- Drives the rear wheel of a pool robot's track from a gear motor.
- Datum: the free end of the motor's shaft; positive is outward, away from the motor.
- Shaft: 8 mm across over its last 19.5 mm, with an M4 thread in its end. A 4 x 20 mm cross pin sits at -16 mm.
- Wheel: polypropylene, 46 teeth of module 3, 20 degree pressure angle, from -24 to +3 mm. Its teeth have 0.6 degrees of draft and are thinnest at +3 mm. Its axis is parallel, 108 mm away.
- A fixed seal cap ends at -20.5 mm; outward there is nothing before +8 mm but the wheel's cap, 143 mm across, which starts at +3 mm.
- Torque: 1.7 N m steady, 2.7 N m peak, both ways, at 50 rpm.
- Runs flooded with chlorinated, gritty water, without grease.
- Needed: 120,000 a year. It must come off with a screwdriver.

The centre distance gives the tooth count: 2 x 108 / 3 - 46 = 26. Acetal runs wet without grease, and moulds well at this volume. At 2.7 N m the tooth force is 2.7 / 0.039 = 69 N. Spread over the 15 mm face, that is about 4 MPa at the root. To spread it, the draft of this gear's teeth runs against the wheel's, with their full size at the outer end, so the flanks lie parallel. If both gears' teeth thinned outward by 0.6 degrees, their flanks would part by 0.3 mm towards the outer end, and the inner end would carry most. Even on 3 mm of face the root would see only some 20 MPa, a third of acetal's yield stress, so the teeth would hold, but they would wear there first. The teeth are thinned for 0.5 mm of backlash, which grit needs; it also lets the wheel's thick inner end slide past this gear's thick outer end when the wheel goes on or comes off. In place those two ends lie 20 mm apart, and the draft between them adds 2 x 20 x tan 0.6° / cos 20° = 0.45 mm, so the gears run with 0.95 mm.

The pin drives the gear through a slot in its inner face. At the peak, each half of the pin presses with about 190 N. The pin is round and the slot's sides are flat, so it bears on a line 5.8 mm long, at about 125 MPa by Hertz's formula. Acetal yields at some 65 MPa, so the pin beds in until the line is about 0.5 mm wide. That takes only some 0.02 mm on each side of the slot. At the teeth, 5.5 times as far from the axis, it adds about 0.2 mm to the 0.95 mm of backlash, so the track lags by only that much more when it reverses. I thicken the hub round the slot for the 190 N. An M4 screw through the hub's closed end only keeps the gear on.

A 3 mm web with six ribs joins hub and rim, so that no section is thick enough to sink. The gate sits in the middle, in the screw's hole, and keeps the gear round.

The model, in build123d:

```python
"""Drive gear. z runs outward from the motor's face; the brief's datum, the shaft's free end, lies at z = 59."""

import math
from build123d import *

WALL, DRAFT = 2.5, 0.7  # usual wall and draft of the mouldings
CLEAR = 4.4
BACKLASH = 0.5
CUT = Mode.SUBTRACT
SIDES = (-1, 1)
MODULE = 3
DRIVE_TEETH = 26
END_D = 8
PIN_AT = 43
SHAFT_END = 59
PIN_D = 4
PIN_L = 20


def lean(depth, draft=DRAFT):
    return depth * math.tan(math.radians(draft))


def polar(r, angle):
    return r * math.cos(math.radians(angle)), r * math.sin(math.radians(angle))


def across(along, at):
    """The sketch plane square to an axis; it takes (x, y) along Z, (y, z) along X and (x, z) along Y."""
    return {"Z": Plane.XY.offset(at), "X": Plane.YZ.offset(at), "Y": Plane.XZ.offset(-at)}[along]


def box(u0, u1, v0, v1, r=0):
    (u0, u1), (v0, v1) = sorted((u0, u1)), sorted((v0, v1))
    return [(u0, v0, r), (u1, v0, r), (u1, v1, r), (u0, v1, r)]


def outline(corners, inset=0.0):
    """A closed wire through corners (u, v) or (u, v, radius), moved inward by inset."""
    spots = [Vector(*p[:2]) for p in corners]
    hand = math.copysign(1, sum(a.cross(b).Z for a, b in zip(spots, spots[1:] + spots[:1])))
    turns = []
    for k, p in enumerate(spots):
        come, go = (p - spots[k - 1]).normalized(), (spots[(k + 1) % len(spots)] - p).normalized()
        bend = math.atan2(come.cross(go).Z, come.dot(go))
        tip = p + Vector(0, 0, hand).cross(come + go) * (inset / (1 + come.dot(go)))
        r = corners[k][2] if len(corners[k]) > 2 else 0
        r = max(r - inset * math.copysign(1, bend * hand), 0.3) if r else 0
        reach = r * math.tan(abs(bend) / 2)
        turns.append((tip - come * reach, tip + (go - come).normalized() * (r / math.cos(bend / 2) - r) if r else None, tip + go * reach))
    edges = []
    for (start, middle, end), after in zip(turns, turns[1:] + turns[:1]):
        edges += [Edge.make_three_point_arc(start, middle, end)] if middle is not None else []
        edges += [Edge.make_line(end, after[0])] if (after[0] - end).length > 1e-6 else []
    return Wire(edges)


def pad(corners, start, end, along="Z", draft=DRAFT, inset=0.0):
    """An outline extruded from start, where its sizes hold, to end; its walls lean in by the draft."""
    base = across(along, start)
    way = across(along, end).origin - base.origin
    solid = Solid.extrude(Face(base * outline(corners, inset)), way)
    return solid.draft([f for f in solid.faces() if abs(f.normal_at().dot(way)) < 1e-6], Plane(base.origin, z_dir=way), draft) if draft else solid


def turned(profile, at=(0, 0), along="Z"):
    """A profile of (radius, height[, corner radius]) revolved about an axis through at."""
    way = -1 if along == "Y" else 1
    section = Face(Plane.XZ * outline([(p[0], way * p[1], *p[2:]) for p in profile]))
    return Solid.revolve(section, 360, Axis.Z).moved(across(along, 0).location * Pos(*at))


def peg(d, start, end, at=(0, 0), along="Z", draft=DRAFT, lead=0.0):
    """A round boss or core pin, d across at start. lead chamfers its end; a negative lead flares its start."""
    way, r = math.copysign(1, end - start), d / 2 - lean(abs(end - start), draft)
    side = [(d / 2, start), (r, end - way * lead), (r - lead, end)] if lead > 0 else [(d / 2 - lead, start), (d / 2, start - way * lead), (r, end)] if lead else [(d / 2, start), (r, end)]
    return turned([(0, start), *side, (0, end)], at, along)


def ring_of(count, *shapes, start=0.0):
    return [shape.rotate(Axis.Z, start + 360 * k / count) for k in range(count) for shape in shapes]


def teeth(module, count, shift=0.0, thin=BACKLASH / 2, tip=None, root=None, inset=0.0):
    """The outline of a 20 degree involute gear, with a tooth on +x."""
    pitch, pressure = module * count / 2, math.radians(20)
    base, involute = pitch * math.cos(pressure), lambda a: math.tan(a) - a
    tip, root = (tip or pitch + module * (1 + shift)) - inset, (root or pitch - module * (1.25 - shift)) - inset
    thick = module * (math.pi / 2 + 2 * shift * math.tan(pressure)) - thin
    half = lambda r: math.degrees(thick / 2 / pitch - inset / base + involute(pressure) - involute(math.acos(min(base / r, 1))))
    foot, edges = max(base, root), []
    for k in range(count):
        mid = 360 * k / count
        spot = lambda r, hand: polar(r, mid + hand * half(r))
        for hand in SIDES:
            edges += [Edge.make_line(spot(root, hand), spot(foot, hand))] if root < base else []
            edges.append(Edge.make_three_point_arc(spot(foot, hand), spot((foot + tip) / 2, hand), spot(tip, hand)))
        edges.append(Edge.make_three_point_arc(spot(tip, -1), polar(tip, mid), spot(tip, 1)))
        edges.append(Edge.make_three_point_arc(spot(root, 1), polar(root, mid + 180 / count), polar(root, mid + 360 / count - half(root))))
    return Wire(edges)


def toothed(start, end, *gear, **form):
    """A gear's teeth from start to end, with draft."""
    return Solid.make_loft([Pos(0, 0, start) * teeth(*gear, **form), Pos(0, 0, end) * teeth(*gear, inset=lean(abs(end - start), 0.6), **form)], ruled=True)


def shaft_room(slot_end):
    """What a hub leaves free for the output shaft, its cross pin and its screw."""
    start = PIN_AT - 3
    return [peg(END_D + 0.48, start, SHAFT_END, draft=0.5, lead=-0.4), pad(box(-PIN_D / 2 - 0.08, PIN_D / 2 + 0.08, -PIN_L / 2 - 0.3, PIN_L / 2 + 0.3), start, slot_end, draft=0.5), peg(CLEAR, SHAFT_END, SHAFT_END + WALL, draft=0)]


start, end, rim = PIN_AT - 3, PIN_AT + 12, MODULE * (DRIVE_TEETH - 2.5) / 2 - 3
with BuildPart() as gear:
    add(toothed(end, start, MODULE, DRIVE_TEETH))  # full size at the outer end, against the wheel's draft, so that the flanks lie parallel
    add([peg(2 * rim, start, start + 6), peg(2 * rim, end, start + 9)], mode=CUT)
    add([peg(END_D + 6, start + 7, start), peg(END_D + 6, start + 7, SHAFT_END + WALL, lead=0.5), pad(box(-4.6, 4.6, -PIN_L / 2 - 3, PIN_L / 2 + 3, 2), start + 7, start)])
    add(ring_of(6, pad(box(6, rim + 1, -1, 1), start + 8, end - 0.5)))
    add(shaft_room(PIN_AT + PIN_D / 2 + 0.2), mode=CUT)

result = gear.part
```
